The head of a heavy grinder tilts slightly for roughing, then returns to exactly square for finishing. Two stops on the slide behind it fix the square position.

Datum: the stop's axis, and the slide's flat front face.

- The slide is cast iron. It has a blind hole on the axis, 25 mm in diameter and 30 mm deep.
- The head's back, also cast iron, must come to rest 5 mm in front of the slide's face.
- The head turns about an axis 1,350 mm below the stop.
- Both iron faces end 30 mm above the stop's axis. The head has a 42 mm hole centred 60 mm below it.
- Worst load is 45 kN on each stop, straight on. The head lands on it after every roughing pass.
- At assembly the height must be correctable to 0.01 mm, and then stay.
- Six are needed a year.

The height of this part sets how square the wheel runs: 0.01 mm here turns the head by 0.01/1,350, or 0.012 mm across 1,600 mm. It therefore stands on no thread or shim that could settle. It is a button in one piece, ground to height at assembly.

I turn it from 42CrMo4 and harden it, so that repeated landings do not dent it, then grind shank and face. The head is 50 mm across, which clears the edge above and the hole below. Between its 1 mm chamfer and the thread in its middle the face has 1,700 mm², so 45 kN gives 27 MPa. The underside, round the 25 mm hole, has 1,320 mm² and presses on the slide with 34 MPa, which cast iron bears.

The shank is 25.03 mm in diameter, a press fit, and 25 mm long in a hole of 30, so it never bottoms. A relief 0.8 mm deep under the head gives the grinding wheel its run-out and lets the head seat flat.

Once pressed in, a plain stop can't be corrected for height: the fit holds it with 15 kN, and with a blind hole and the head flat on the slide there is nothing to draw it by. An M12 thread therefore runs right through its axis, cut before hardening. The bored shank yields a little more, so the fit grips its 19 mm at about 70 MPa, which at a friction of 0.12 takes 12.5 kN to move. That is a quarter of what an M12 screw of class 8.8 bears. The grinder's head leaves only 5 mm in front, so it has to come off the slide first. Then an M12 x 70 screw, threaded to its head, is run in against the hole's floor and pushes the stop out; the screw is removed before the stop goes back. The thread carries no load in service.

Grinding can only lower the face, so the stop is first fitted 0.3 mm high, at 5.3 mm. The grinder's head is tried on it and measured for squareness, and the face is then ground to suit. The model shows the finished height.

The part in build123d (millimetres):

```python
"""Tilt stop. Hardened; ground to the height at which the spindle is square"""

from build123d import *

TIGHT = 0.03  # interference of the pressed shank
UNDERCUT = (5, 0.8, 3)  # relief at a ground seat's shoulder: length, depth and radius, ramp
SADDLE_X = 1965
SPINDLE_X = 1070
HEAD_BACK = 890
CUT = Mode.SUBTRACT


def shaft_line(start, steps, lead=0, hole=0):
    """The half section of a shaft, each step (diameter, up to z); lead chamfers the corners that stand out."""
    radii, levels, line = [hole / 2, *(d / 2 for d, z in steps), hole / 2], [start, *(z for d, z in steps)], []
    for under, r, over, foot, top in zip(radii, radii[1:], radii[2:], levels, levels[1:]):
        line += [(max(r - lead, under), foot), (r, foot + lead)] if lead and r > under else [(r, foot)]
        line += [(r, top - lead), (max(r - lead, over), top)] if lead and r > over else [(r, top)]
    return list(dict.fromkeys([(hole / 2, start), *line, (hole / 2, levels[-1])]))


def undercuts(start, steps, ground):
    """The sections of the reliefs at the shoulders of a shaft's ground steps."""
    length, depth, ramp = UNDERCUT
    radii, levels = [0, *(d / 2 for d, z in steps), 0], [start, *(z for d, z in steps)]
    shoulders = [(radii[k + 1], z, way) for k in ground for z, way in zip(levels[k:], (1, -1)) if radii[k + 1 - way] > radii[k + 1]]
    return [[(r + 1, z), (r - depth, z, depth), (r - depth, z + way * (length - ramp)), (r, z + way * length), (r + 1, z + way * length)] for r, z, way in shoulders]


def outline(points):
    """A face through (u, v) or (u, v, corner radius)."""
    with BuildSketch() as sketch:
        Polygon(*(p[:2] for p in points), align=None)
        for u, v, r in (p for p in points if len(p) > 2 and p[2]):
            fillet(sketch.vertices().sort_by_distance((u, v, 0))[0], r)
    return sketch.sketch


def turned(points, mode=Mode.ADD):
    """Revolves an outline of (radius, z) about Z."""
    revolve(Plane.XZ * outline(points), Axis.Z, mode=mode)


def stepped(start, *steps, hole=0, lead=0, ground=()):
    turned(shaft_line(start, steps, lead, hole))
    for relief in undercuts(start, steps, ground):
        turned(relief, CUT)


TILT_STOP_D = 25
JACK_D = 12  # M12 thread right through; a screw in it pushes the stop out of its blind hole
# Finished height; the face is left 0.3 higher for the first fitting
TILT_STOP_STEPS = [(TILT_STOP_D + TIGHT, 0), (50, SADDLE_X - SPINDLE_X - HEAD_BACK)]

with BuildPart() as stop:
    stepped(-TILT_STOP_D, *TILT_STOP_STEPS, hole=JACK_D, lead=1, ground=[0])

result = stop.part
```
